- Carries an adhesive dispensing head beside a robot's tool mount.
- Datum: the mount's axis and its lower face.
- Mount: 40 mm across, with four M4 threads on a 30 mm circle at 45°, 10 mm deep. It rises 54.5 mm above the datum, and the part hangs below it.
- Dispensing head: upright, with an M20 × 1.5 thread 12 mm long that enters from above. Its body above the thread is 32 mm across and must stand clear of the mount. From 26 to 46 mm above the thread, a block 16 mm wide stands out to 34 mm from the head's axis, and points away from the mount; a quarter turn from it, an air port reaches 22 mm.
- The head weighs 0.22 kg. If it is driven onto the work by mistake, the robot pushes with up to 150 N along the head's axis.
- The robot swings fast, so mass counts.
- 50 a year.

The distance between the axes comes first. Mount and head have radii of 20 and 16 mm; at 44 mm there are 8 mm between them. But as the head is screwed in, its block sweeps a radius of 35 mm, and the mount begins 24 mm from the head's axis. So the head is screwed into the plate first, and the plate is then bolted to the mount from below. Shim rings under the head's shoulder bring it tight with the block pointing away from the mount; 0.1 mm turns it by 24°.

The plate is 12 mm thick, so the head's whole thread is in use but for the height of the shims, which is at most one pitch: 10.5 mm always hold. It is 84 × 40 mm with 12 mm corners: as wide as the mount, and reaching 20 mm past each axis.

In a collision, 150 N acts 33 mm from the nearer screws. The section through those two holes has 31 × 12² / 6 = 744 mm³, so the stress is 5,000 / 744 = 7 MPa. 6061 carries that easily at a third of steel's weight, about 0.1 kg.

The outline is laser-cut. Four 4.5 mm screw holes are drilled, and the M20 × 1.5 hole is tapped right through. The aluminium is left bare, which is enough indoors.

The part in FreeCAD (millimetres):

```python
"""Head plate. z = 0 is its lower face, on the mount's axis; the datum, the mount's lower face, is at z = 12."""

import math

import FreeCAD as App
import Part
from FreeCAD import Vector

CLEAR = {3: 3.4, 4: 4.5, 5: 5.5, 6: 6.6, 8: 9}  # ISO 273 clearance holes


def polar(r, angle, x=0, y=0):
    return (x + r * math.cos(math.radians(angle)), y + r * math.sin(math.radians(angle)))


def bolt_circle(d, count, start=0, x=0):
    return [polar(d / 2, start + 360 * k / count, x) for k in range(count)]


def both(v):
    return (-v, v)


def block(xs, ys, zs, r):
    """A block between two x, two y and two z, with upright corners of radius r."""
    box = Part.makeBox(xs[1] - xs[0], ys[1] - ys[0], zs[1] - zs[0], Vector(xs[0], ys[0], zs[0]))
    upright = [e for e in box.Edges if e.BoundBox.ZLength > (zs[1] - zs[0]) / 2]
    return box.makeFillet(r, upright)


TOOL_PLATE_T = 12
TOOL_BOLTS = bolt_circle(30, 4, 45)
HEAD_REACH = 44


def tapped_through(t, spots, d):
    return [Part.makeCylinder(d / 2, t, Vector(x, y, 0)) for x, y in spots]


HEAD_HOLE = tapped_through(TOOL_PLATE_T, [(HEAD_REACH, 0)], 20)
TOOL_PLATE_HOLES = [Part.makeCylinder(CLEAR[4] / 2, TOOL_PLATE_T, Vector(x, y, 0)) for x, y in TOOL_BOLTS]


def make_head_plate():
    plate = block((-20, HEAD_REACH + 20), both(20), (0, TOOL_PLATE_T), 12)
    return plate.cut(TOOL_PLATE_HOLES + HEAD_HOLE)


result = make_head_plate()
Part.show(result)
```
